A welding robot's turret is stopped at the end of its turn by a steel pin that bends in a runaway. This part holds the pin in the cast base.

Datum: pin axis at the base's seat. X points away from the turret's axis, which is 208 mm off; Y is tangential.
- Pin: 24.04 mm across, its foot at the seat, its top 91 mm above.
- The pin yields at about 50 kN, along Y either way, 83 mm above the seat.
- Base: two M12 threads at X 4, Y ±90.
- Trough: free from X −17.5 to +19 and up to Y 106; open at the other end.
- The turret's lug sweeps past 74 mm above the seat, its rim (radius 220) at 94 mm.
- After a runaway, holder and bent pin must come out sideways with the robot standing.
- 800 a year, in a dusty welding cell.

The pin must bend while its holder stays whole, so the hole decides the part. I make the bar 40 mm high and press the pin through its full height. The force then acts 63 mm above mid-hole, and the peak pressure is 50,000/(24×40) + 6×50,000×63/(24×40²), about 540 MPa. Mild steel would crush; 42CrMo4, bought tempered, holds.

The trough is 36.5 mm wide, so I make the bar 32 mm, which slides in freely. That leaves 4 mm of wall on either side of the hole. The load runs along the bar, but these walls are its weak spot and need a load test.

The bar is 206 mm long, 13 mm past each bolt. When it tips, the far bolt pulls with at most 50 × 83/180 = 23 kN, well within an M12 of class 12.9. The bolt holes are plain 13.5 mm clearance.

Everything else stays square: flat bar sawn to length, three holes in a jig, no milling.

The part in build123d (millimetres):

```python
"""J1 stop bar, drawn where it stands in the base: the origin is on the turret's axis at floor level, the pin's axis at X -208 and the seat at Z 75.

X runs opposite to the brief's X, so the bolts, at X 4 there, are at X -212 here.
"""

import math
from typing import NamedTuple
from build123d import *

SPOT_FACE = 1.5  # under screw heads on a cast skin
SLOT_PLAY, SLOT_TRAVEL = 0.03, 1  # of a dowel across its slot, which is E8, and along it
PITCH = {3: 0.5, 4: 0.7, 5: 0.8, 6: 1, 8: 1.25, 10: 1.5, 12: 1.75, 16: 2, 20: 2.5}
CLEARANCE = {3: 3.4, 4: 4.5, 5: 5.5, 6: 6.6, 8: 9, 10: 11, 12: 13.5, 16: 18}
COUNTERBORE = {3: 6.5, 4: 8, 5: 10, 6: 11, 8: 17, 10: 21}  # M8 and M10 with room for a washer
PLANES = {"X": Plane.YZ, "Y": Plane.XZ, "Z": Plane.XY}


def across(axis, level=0):
    """The sketch plane square to an axis: (y, z) on X, (x, z) on Y, (x, y) on Z."""
    return PLANES[axis].offset(-level if axis == "Y" else level)


def polar(radius, angle, at=(0, 0)):
    return at[0] + radius * math.cos(math.radians(angle)), at[1] + radius * math.sin(math.radians(angle))


def grid(us, vs):
    return tuple((u, v) for u in us for v in vs)


def oblong(u0, u1, v0, v1, radius=0):
    return (u0, v0, radius), (u1, v0, radius), (u1, v1, radius), (u0, v1, radius)


def outline(corners):
    """A face inside corners (u, v, radius), anticlockwise."""
    points, turns = [Vector(c[0], c[1]) for c in corners], []
    for k, (p, corner) in enumerate(zip(points, corners)):
        back, on = (points[k - 1] - p).normalized(), (points[(k + 1) % len(points)] - p).normalized()
        half, radius = math.radians(back.get_angle(on)) / 2, corner[2] if len(corner) > 2 else 0
        leg = radius / math.tan(half)
        turns.append((p + back * leg, p + (back + on).normalized() * (radius / math.sin(half) - radius), p + on * leg) if radius else (p,))
    return closed(turns)


def band(wheels, inset=0):
    """A face inside a band that runs anticlockwise round wheels (u, v, radius); those of negative radius lie outside it."""
    normals, turns = [], []
    for a, b in zip(wheels, (*wheels[1:], wheels[0])):
        normals.append(math.degrees(math.atan2(b[1] - a[1], b[0] - a[0]) - math.acos((a[2] - b[2]) / math.dist(a[:2], b[:2]))))
    for k, (u, v, radius) in enumerate(wheels):
        wrap = (normals[k] - normals[k - 1]) % 360 - 360 * (radius < 0)
        turns.append([Vector(polar(radius - inset, normals[k - 1] + wrap * f, (u, v))) for f in (0, 0.5, 1)])
    return closed(turns)


def closed(turns):
    """Joins corners and three-point arcs by straight lines."""
    edges = []
    for turn, following in zip(turns, (*turns[1:], turns[0])):
        if len(turn) == 3:
            edges.append(Edge.make_three_point_arc(*turn))
        if (following[0] - turn[-1]).length > 1e-6:
            edges.append(Edge.make_line(turn[-1], following[0]))
    return Face(Wire(edges))


def prism(face, axis, start, end):
    return Solid.extrude(across(axis, start) * face, across(axis, end).origin - across(axis, start).origin)


def block(x0, x1, y0, y1, z0, z1, radius=0):
    return prism(outline(oblong(x0, x1, y0, y1, radius)), "Z", z0, z1)


class Side(NamedTuple):
    """A face that looks along way ("+Z", "-Y"), at level on that axis."""
    way: str
    level: float

    @property
    def sign(self):
        return 1 if self.way[0] == "+" else -1

    @property
    def out(self):
        return Vector(*(self.sign * (axis == self.way[1]) for axis in "XYZ"))

    def lifted(self, height):
        return Side(self.way, self.level + self.sign * height)

    def reverse(self):
        return Side("+-"[self.sign > 0] + self.way[1], self.level)

    def point(self, at=(0, 0)):
        return across(self.way[1], self.level).from_local_coords((*at, 0))

    def place(self, at=(0, 0), turn=0):
        return Location(Plane(self.point(at), PLANES[self.way[1]].x_dir, self.out)) * Rot(0, 0, turn)

    def above(self, face, height):
        return prism(face, self.way[1], self.level, self.lifted(height).level)


class Round(NamedTuple):
    """A turned body: steps (diameter, from, to) along z, outside and inside; a fourth number is the diameter at the end of a taper."""
    outside: list
    inside: list = ()
    chamfer: float = 0.5

    def profile(self):
        """(radius, z) up the outside and down the inside, with the outer corners chamfered."""
        def run(steps):
            return [p for s in steps for p in ((s[0] / 2, s[1]), (s[3 if len(s) > 3 else 0] / 2, s[2]))]
        bore = run(self.inside or [(0, self.outside[0][1], self.outside[-1][2])])
        points, result = [Vector(p) for p in dict.fromkeys(run(self.outside) + bore[::-1])], []
        for k, p in enumerate(points):
            back, on = points[k - 1] - p, points[(k + 1) % len(points)] - p
            size = min(self.chamfer, back.length / 3, on.length / 3)
            sharp = size and p.X > 0 and on.normalized().cross(back.normalized()).Z > 0.9
            result += [p + back.normalized() * size, p + on.normalized() * size] if sharp else [p]
        return [(p.X, p.Y) for p in result]

    def body(self):
        return Solid.revolve(Plane.XZ * outline(self.profile()), 360, Axis.Z)


class Slot(NamedTuple):
    """A blind slot for a dowel, which goes in from a side."""
    side: Side
    at: tuple
    turn: float
    width: float
    depth: float

    def face(self):
        return band([(*polar(SLOT_TRAVEL / 2, self.turn + end, self.at), self.width / 2) for end in (0, 180)])

    def rooms(self):
        return [self.side.lifted(-self.depth).above(self.face(), self.depth)]


class Holes(NamedTuple):
    """Holes that go in from a side. kind: "drill", "ream" or "tap"; spot: (diameter, height) of a counterbore above the side.
    in_jig: the jig's drills have a longer point, and its reamers cut to the bottom."""
    side: Side
    points: tuple
    d: float
    depth: float
    kind: str = "drill"
    through: bool = True
    spot: tuple = ()
    in_jig: bool = False

    @property
    def drill(self):
        return {"drill": self.d, "ream": self.d - 0.2, "tap": round(self.d - PITCH.get(self.d, 0) + 0.01, 1)}[self.kind]

    @property
    def drilled(self):
        """How deep the drill's full diameter goes."""
        return self.depth + (0.5 if self.through else {"drill": 0, "ream": 0 if self.in_jig else 1, "tap": 2 * PITCH.get(self.d, 0)}[self.kind])

    def rooms(self):
        steps = [(self.d, -self.depth, 0)] * bool(self.depth) + ([(self.spot[0], 0, self.spot[1])] if self.spot else [])
        if not self.through:
            tip = (0.3 if self.in_jig else 0.18) * self.drill
            steps = [(0, -self.drilled - tip, -self.drilled, self.drill)] + [(self.drill, -self.drilled, -self.depth)] * (self.drilled > self.depth) + steps
        hole = Round(steps, chamfer=0).body()
        return [self.side.place(p) * hole for p in self.points]

    def hole_and_slot(self, depth):
        """In the piece that is set on a pair of dowels: a hole places it, and a slot that points at the hole clocks it, so that the dowels' distance may stray."""
        first, second = self.points
        side, turn = self.side.reverse(), math.degrees(math.atan2(second[1] - first[1], second[0] - first[0]))
        return [self._replace(side=side, points=(first,), depth=depth), Slot(side, second, turn, self.d + SLOT_PLAY, depth)]

    def places(self, lift=0):
        return [self.side.lifted(lift).place(p) for p in self.points]

    def threads(self):
        return [{"male": False, "d": self.d, "pitch": PITCH[self.d], "from": list(self.side.point(p)), "to": list(self.side.lifted(-self.depth).point(p))} for p in self.points]


class Screws(NamedTuple):
    """A pattern of cap screws. side: the face of the tapped piece; grip: from there to under the heads."""
    side: Side
    points: tuple
    size: int
    length: float
    grip: float

    def tapped(self, wall=0):
        """The tapped holes: blind, or through a wall of that thickness."""
        return Holes(self.side, self.points, self.size, wall or math.ceil(self.length - self.grip + 1.6 * PITCH[self.size]), "tap", bool(wall))

    def clear(self, sunk=0, wall=0):
        """The clearance holes in the piece under the heads, counterbored so deep."""
        return Holes(self.side.lifted(self.grip), self.points, CLEARANCE[self.size], wall or self.grip, spot=(COUNTERBORE[self.size], sunk) if sunk else ())

    def spot_faces(self, d):
        """The seats of the heads, cut into a cast skin."""
        return self.clear()._replace(depth=0, spot=(d, 2 * SPOT_FACE))

    def about(self, at=(0, 0)):
        """The same pattern for a round piece, whose own z is the axis through at."""
        flip = -1 if self.side.way[1] == "Y" else 1
        return self._replace(side=Side("-+"[self.side.sign * flip > 0] + "Z", flip * self.side.level), points=tuple((u - at[0], v - at[1]) for u, v in self.points))

    def places(self):
        return [self.side.lifted(self.grip).place(p) for p in self.points]


def machine(*features):
    """Cuts faces, seats and holes from the part that is being built."""
    for holes in (False, True):
        rooms = [room for feature in features if isinstance(feature, Holes) == holes for room in feature.rooms()]
        if rooms:
            add(rooms, mode=Mode.SUBTRACT)


J1_STOP_X = -208
J1_STOP_SEAT = 75
J1_STOP_ROOT = 115
J1_STOP_WIDTH, J1_STOP_HALF = 32, 103
J1_STOP = Holes(Side("+Z", J1_STOP_ROOT), ((J1_STOP_X, 0),), 24, J1_STOP_ROOT - J1_STOP_SEAT, "ream")
J1_STOP_BOLTS = Screws(Side("+Z", J1_STOP_SEAT), grid((J1_STOP_X - 4,), (-90, 90)), 12, 60, J1_STOP.depth)


def on(body, *places):
    return [(body, place) for place in places or [Location()]]


with BuildPart() as bar:
    add(block(J1_STOP_X - J1_STOP_WIDTH / 2, J1_STOP_X + J1_STOP_WIDTH / 2, -J1_STOP_HALF, J1_STOP_HALF, J1_STOP_SEAT, J1_STOP_ROOT))
    machine(J1_STOP, J1_STOP_BOLTS.clear())

result = bar.part
```
